This link joins the shoulder and elbow gears of a welding robot. Datum: shoulder axis and output face; x rearward, z along the link.

| | Shoulder | Elbow |
|---|---|---|
| Axis | z 0 | z 725 |
| Output face | 0 | 10 mm toward the gears |
| Pilot | 140 × 5 | 94 × 4 |
| Screws | nine M12 on 110 | nine M8 on 68 |
| Gear case, across | 189 mm | 133 mm |
| Peak torque | 1,960 N m | 612 N m |
| Buffer radius, force | 119 mm, 54 kN | 98 mm, 60 kN |
| Stop faces, from +x toward +z | 53°, 130° | −112°, −64° |

Each output has a 6 mm dowel on its screw circle, on the −x side and midway between two screws, and is greased through an M10 port on its axis. The buffers are 30 mm wide and lie 18 to 38 mm on the gear side of the datum face. Two cables, 15 and 10 mm, run along the link, entering and leaving opposite the gears. There, hose holders need M5 pairs 46 mm apart at (50, 290) and (42, 500), cable clips an M8 thread each at (33, 95) and (33, 640), and earth straps an M5 each at (40, 190) and (36, 550).

Our mill takes 800 mm. Dusty shop; 400 a year.

The link must be stiff in bending and twist and hold cables, so I make it a hollow box: ductile iron, sand-cast round one core. It is 55 mm thick and about 165 mm wide at mid-length, with 7 mm walls on its two broad sides. The buffers load it more than the motors do: 54 kN at 119 mm is 6,430 N m. At 107,000 mm³ the stress is 60 MPa, about a quarter of the 250 MPa at which a soft ductile iron yields.

With its hubs the link is 913 mm long, too long for our mill. It must go out to a shop with a horizontal boring mill of at least 1,000 mm travel, which bores both pilots and their faces in one clamping, so that the two axes are parallel. The pilots centre the gears. The dowels only clock them, in radial slots 8 mm long, so their distance from the axis need not be exact.

Two slots, 48 mm wide, let the cables in and out opposite the gears. Raised sectors, cast on, meet the buffers and reach 15 mm over their 20 mm height. A skirt round each hub covers the gear's case screws. Each output screw head sits in an open pocket, within reach of a straight driver. Two raised pads carry the hose holders.

The part in CadQuery (millimetres):

```python
"""Lower arm. J2 is the shoulder and J3 the elbow. y points away from the gears, and the brief's datum face lies at y = 96."""

import math
import cadquery as cq

ARM = 725
ORIGIN = (0, 0)
STOCK = 3
LEAD = 0.5
SLIP = 0.06
JIG_POINT = 118
CLEAR = {8: 9, 12: 13.5}


def polar(r, angle, at=ORIGIN):
    return at[0] + r * math.cos(math.radians(angle)), at[1] + r * math.sin(math.radians(angle))


def ring(pcd, count, start=0, at=ORIGIN):
    return [polar(pcd / 2, start + 360 * k / count, at) for k in range(count)]


# flange, pilot, pilot_high, out_pcd, out_screw
SIZE_80 = (189, 140, 5, 110, 12)
SIZE_25 = (133, 94, 4, 68, 8)
OUTPUT_SCREWS = 9
DOWEL = 6
DOWEL_SLOT = (8, DOWEL + 0.05, 7)

J2_FACE = 96  # y of the J2 output face
CLAMP_SPAN = 46
CLAMP_WIDE = 58
CLAMP_FOOT = 24
ARM_NEAR = 82
ARM_FAR = 137
ARM_WALL = 7
ARM_HUBS, ARM_PARTING = (106, 82), 102
ARM_FRONT = [(-88, 85), (-69, 160), (-50, 230), (-42, 300), (-43, 400), (-49, 510), (-60, 610), (-74, 690)]
ARM_BACK = [(116, 90), (120, 190), (124, 340), (119, 460), (107, 570), (94, 665)]
ELBOW_AXIS = (0, ARM)
J3_FACE = 86  # y of the J3 output face
ARM_SKIRT, SECTOR_FACE = 62, 63
STOP_SECTORS = [(ORIGIN, 98, 127, 53, 130), (ELBOW_AXIS, 82, 114, -112, -64)]  # what the buffers meet past the ends of the ranges
J2_DECK, J3_DECK = 116, 102  # under the heads of the output screws
ARM_CLAMPS = [(50, 290), (42, 500)]
ARM_CLAMP_SCREWS = [(x + s * CLAMP_SPAN / 2, z) for x, z in ARM_CLAMPS for s in (-1, 1)]
ARM_SLOTS = [(0, 70, 200), (0, 545, 670)]  # x, from, to of the two harness slots
ARM_PAD, ARM_CLIPS = ARM_FAR + 2, [(33, 95), (33, 640)]  # the clips keep the trunks off the edges of the slots
ARM_EARTH = [(40, 190), (36, 550)]


def section(y, at=ORIGIN):
    """A workplane across the arm, with x and z as its axes; it extrudes toward -y."""
    return cq.Workplane("XZ", origin=(at[0], y, at[1]))


def oblong(wide, high, radius):
    return cq.Sketch().rect(wide, high).vertices().fillet(radius)


def rods(d, start, end, points):
    """Cylinders along y."""
    return section(end).pushPoints(points).circle(d / 2).extrude(end - start)


def turned(profile, at=ORIGIN):
    """Revolves a section of (radius, level) corners about an axis along y; a corner's third number is its radius."""
    sketch = cq.Sketch().polygon([c[:2] for c in (*profile, profile[0])])
    for x, y, *radius in profile:
        if radius:
            sketch = sketch.reset().vertices(cq.selectors.NearestToPointSelector((x, y, 0))).fillet(radius[0])
    return cq.Workplane("XY", origin=(at[0], 0, at[1])).placeSketch(sketch).revolve(360, (0, 0, 0), (0, 1, 0))


def zero_mark(side, level, y, z, depth=2):
    """One of the two dimples that stand in line across a joint when it is at its zero."""
    r = 3 / 2
    tip = depth + r / math.tan(math.radians(JIG_POINT / 2))
    return (
        cq.Workplane("XY", origin=(side * level, y, z))
        .polyline([(side, 0), (side, r), (-side * depth, r), (-side * tip, 0)])
        .close()
        .revolve(360, (0, 0, 0), (1, 0, 0))
    )


def arm_outline(y, inset=0):
    low, high = (r - inset for r in ARM_HUBS)
    ends = [polar(low, 168), polar(high, 192, ELBOW_AXIS), polar(high, 9, ELBOW_AXIS), polar(low, -8)]
    front = [(x + inset, z) for x, z in ARM_FRONT[:-1]]
    back = [(x - inset, z) for x, z in ARM_BACK[::-1]]
    return (
        section(y)
        .moveTo(*ends[0])
        .spline([*front, ends[1]], tangents=[polar(1, 78), polar(1, 102)], includeCurrent=True)
        .threePointArc(polar(high, 100, ELBOW_AXIS), ends[2])
        .spline([*back, ends[3]], tangents=[polar(1, -81), polar(1, -98)], includeCurrent=True)
        .threePointArc(polar(low, -90), ends[0])
        .close()
    )


def sector(y, at, inner, outer, start, end):
    middle = (start + end) / 2
    return (
        section(y)
        .moveTo(*polar(outer, start, at))
        .threePointArc(polar(outer, middle, at), polar(outer, end, at))
        .lineTo(*polar(inner, end, at))
        .threePointArc(polar(inner, middle, at), polar(inner, start, at))
        .close()
    )


HUBS = [  # reducer, axis, output face, deck, pocket radius, side of the zero mark
    (SIZE_80, ORIGIN, J2_FACE, J2_DECK, 90, -1),
    (SIZE_25, ELBOW_AXIS, J3_FACE, J3_DECK, 66, 1),
]


def arm_body():
    levels = ((ARM_NEAR, 0.5), (ARM_PARTING, 0), (ARM_FAR, 0.8))
    body = cq.Workplane(obj=cq.Solid.makeLoft([arm_outline(y, inset).val() for y, inset in levels], True))
    body = body.edges(">Y").fillet(7)
    body = body.edges("<Y").fillet(3)
    for (flange, _, pilot_high, _, _), at, face, deck, pocket, _ in HUBS:
        skirt, floor = flange / 2 + 7, face - pilot_high - STOCK
        body = (
            body.union(turned([(0, ARM_NEAR + 2), (skirt, ARM_NEAR + 2), (skirt - 0.6, ARM_SKIRT, 1.5), (0, ARM_SKIRT)], at))
            .cut(turned([(0, ARM_SKIRT - 1), (skirt - 8.5, ARM_SKIRT - 1), (skirt - 9.5, floor, 3), (22, floor), (20, face + 5, 2), (0, face + 5)], at))
            .cut(turned([(0, deck + 2), (pocket - 1, deck + 2, 6), (pocket, ARM_FAR + 1), (0, ARM_FAR + 1)], at))
        )
    for at, inner, outer, start, end in STOP_SECTORS:
        wires = [
            sector(y, at, inner + g, outer - g, start + g / 2, end - g / 2).val()
            for y, g in ((ARM_NEAR + 3.5, 0), (SECTOR_FACE, 0.6))
        ]
        body = body.union(cq.Workplane(obj=cq.Solid.makeLoft(wires, True)))
    for x, z in ARM_CLAMPS:
        body = body.union(
            cq.Workplane("ZX", origin=(x, ARM_FAR - 1, z))
            .placeSketch(oblong(CLAMP_FOOT + 6, CLAMP_WIDE + 6, 5))
            .extrude(ARM_PAD - ARM_FAR + 1, taper=3)
        )
    return body


def arm_rooms():
    rooms = arm_outline(ARM_FAR - ARM_WALL, ARM_WALL + 1).extrude(ARM_FAR - ARM_NEAR - 2 * ARM_WALL)
    rooms = rooms.edges("<Y or >Y").fillet(4)
    for at, r, below in ((ORIGIN, ARM_HUBS[0], -1), (ELBOW_AXIS, ARM_HUBS[1], 1)):
        rooms = rooms.cut(rods(2 * r, ARM_NEAR, ARM_FAR, [at]))
        rooms = rooms.cut(section(ARM_FAR, (0, at[1] + below * 55)).rect(300, 200).extrude(ARM_FAR - ARM_NEAR))
    rooms = rooms.cut(rods(18, ARM_FAR - 12, ARM_FAR, ARM_CLIPS[1:]))
    for x, start, end in ARM_SLOTS:
        rooms = rooms.union(
            section(ARM_FAR + 6, (x, (start + end) / 2))
            .placeSketch(oblong(48, end - start, 12))
            .extrude(ARM_FAR + 6 - (J2_DECK + 4))
        )
    return rooms


arm = arm_body().cut(arm_rooms())

# The recess for a reducer's case, its pilot, dowel slot, screw ring, grease port and zero mark
for (flange, pilot, pilot_high, out_pcd, out_screw), at, face, deck, _, side in HUBS:
    floor, recess, r = face - pilot_high, flange / 2 + 1, (pilot + SLIP) / 2
    arm = arm.cut(
        turned([(0, ARM_SKIRT - 1), (recess, ARM_SKIRT - 1), (recess, floor), (r + LEAD, floor), (r, floor + LEAD), (r, face), (0, face)], at)
    )
    # The pilot centres a reducer's output and the dowel only clocks it, so the dowel stands in a radial slot.
    long, wide, deep = DOWEL_SLOT
    arm = arm.cut(
        section(face + deep, (at[0] - out_pcd / 2, at[1]))
        .placeSketch(oblong(long, wide, wide / 2 - 0.01))
        .extrude(deep + pilot_high)
    )
    screws = ring(out_pcd, OUTPUT_SCREWS, at=at)
    arm = arm.cut(rods(CLEAR[out_screw], floor, deck + 2, screws))
    arm = arm.cut(rods(out_screw + 8, deck, deck + 2, screws))
    arm = arm.cut(rods(10, face, deck + 2, [at]))
    arm = arm.cut(zero_mark(side, flange / 2 + 6.5, ARM_SKIRT + 5, at[1]))

# hose clamp screws
inside = ARM_FAR - ARM_WALL - 1
arm = arm.cut(rods(5, inside, ARM_PAD, ARM_CLAMP_SCREWS))

# lower trunk clip, a blind M8 with its tapping drill
thread_end, core = ARM_FAR - 12, 6.8 / 2
drill_end = thread_end - 2.5 * 1.25
arm = arm.cut(
    turned(
        [
            (0, ARM_FAR),
            (4, ARM_FAR),
            (4, thread_end),
            (core, thread_end),
            (core, drill_end),
            (0, drill_end - core / math.tan(math.radians(70))),
        ],
        ARM_CLIPS[0],
    )
)

# upper trunk clip
arm = arm.cut(rods(8, ARM_FAR - 13, ARM_FAR, ARM_CLIPS[1:]))

# earth screws
arm = arm.cut(rods(5, inside, ARM_FAR, ARM_EARTH))

result = arm
```
